A quarter of a shaft seal: four of these close the ring round a turbine rotor, and the ring parts at the horizontal joint. Radii are from the shaft axis, widths about the seal's centre plane, in mm.

The shaft has a radius of 125, with three lands of radius 127, 5 wide, at −12, 0 and +12. Keep a gap of 0.6 at most. The holder has a bore of radius 136, a throat 20 wide, shoulders at radius 142 and a groove 32 wide with its floor at radius 151.

A leaf spring, 80 long and 16 wide, pushes the segment inward from the groove floor; it needs a flat seat 10 below the floor. If the shaft rubs, the segment must back off by at least 1 everywhere. Plates that stop the ring from turning fill the groove to 4.2 from the joint, outside radius 144.

It works in steam, from 20 to 150 C.

If the shaft touches, the seal should wear and not the shaft, so it is bronze CuSn12. A ring is turned from cast tube and wire-cut into four.

Seven teeth stand 6 mm apart: four long ones at radius 125.5 and three short ones over the lands at 127.5, all 0.5 mm clear. They taper from 2 mm to 0.5 mm at the tip.

The head is 31 mm wide and rests on the shoulders at radius 142. Its back, at radius 149, can move out by 2 mm; the ends then give 2 × cos 45° = 1.4 mm. The body has 2.5 mm behind it, so the head stops first.

Neighbouring segments are 0.5 mm apart. Bronze outgrows the steel holder by 223 × 6e-6 × 130 ≈ 0.17 mm per quarter, so they stay free. The head is cut back to 4.4 mm from the parting plane at both ends to clear the stop plates. A flat pocket at radius 141, 82.4 × 16.6 mm, holds the spring.

The part in CadQuery (millimetres):

```python
"""Packing segment."""

import cadquery as cq

HOOK_R, GROOVE_R, THROAT_W, GROOVE_W = 142, 151, 20, 32  # T-groove
STOP_T = 4
STOP_PLAY = 0.2
SEGMENTS, SEGMENT_GAP = 4, 0.5
SEGMENT_ANGLES = [(k + 0.5) * 360 / SEGMENTS for k in range(SEGMENTS)]
SHAFT_D, SHAFT_GAP, BODY_R, BODY_W = 250, 0.5, 133.5, 40
LONG_TOOTH_R = SHAFT_D / 2 + SHAFT_GAP
SHORT_TOOTH_R, TOOTH_ROOT_R = LONG_TOOTH_R + 2, 130
TEETH, TOOTH_PITCH, TOOTH_TIP, TOOTH_BASE = 7, 6, 0.5, 2
TOOTH_ROW = [((k - TEETH // 2) * TOOTH_PITCH, SHORT_TOOTH_R if k % 2 else LONG_TOOTH_R) for k in range(TEETH)]
GIVE = 2  # how far a rub can push a segment out
HEAD_R, HEAD_W, NECK_W = GROOVE_R - GIVE, GROOVE_W - 1, THROAT_W - 0.4
NOTCH_X, NOTCH = HOOK_R - 1, STOP_T + 2 * STOP_PLAY  # the head is cut back for the stop plate
SEAT_R, SEAT_L, SEAT_W, SEAT_ROUND = 141, 82.4, 16.6, 3.5  # the spring's pocket

profile = [(TOOTH_ROOT_R, -BODY_W / 2)]
for z, tip_r in TOOTH_ROW:
    profile += [
        (TOOTH_ROOT_R, z - TOOTH_BASE / 2),
        (tip_r, z - TOOTH_TIP / 2),
        (tip_r, z + TOOTH_TIP / 2),
        (TOOTH_ROOT_R, z + TOOTH_BASE / 2),
    ]
profile += [
    (TOOTH_ROOT_R, BODY_W / 2),
    (BODY_R, BODY_W / 2),
    (BODY_R, NECK_W / 2),
    (HOOK_R, NECK_W / 2),
    (HOOK_R, HEAD_W / 2),
    (HEAD_R, HEAD_W / 2),
    (HEAD_R, -HEAD_W / 2),
    (HOOK_R, -HEAD_W / 2),
    (HOOK_R, -NECK_W / 2),
    (BODY_R, -NECK_W / 2),
    (BODY_R, -BODY_W / 2),
]

gaps = (
    cq.Workplane("XY")
    .polarArray(NOTCH_X, 0, 360, SEGMENTS)
    .rect(2 * BODY_W, SEGMENT_GAP)
    .extrude(BODY_W, both=True)
)
notches = (
    cq.Workplane("XY")
    .polarArray(NOTCH_X + BODY_W / 2, 0, 360, SEGMENTS)
    .rect(BODY_W, 2 * NOTCH)
    .extrude(BODY_W, both=True)
)
seat = (
    cq.Workplane("YZ", origin=(SEAT_R, 0, 0))
    .rect(SEAT_L, SEAT_W)
    .extrude(GROOVE_R - SEAT_R)
    .edges("|X")
    .fillet(SEAT_ROUND)
    .rotate((0, 0, 0), (0, 0, 1), SEGMENT_ANGLES[0])
)

segment = (
    cq.Workplane("XZ")
    .polyline(profile)
    .close()
    .revolve(360 / SEGMENTS, (0, 0, 0), (0, 1, 0))
    .cut(gaps)
    .cut(notches)
    .cut(seat)
)

result = segment
```
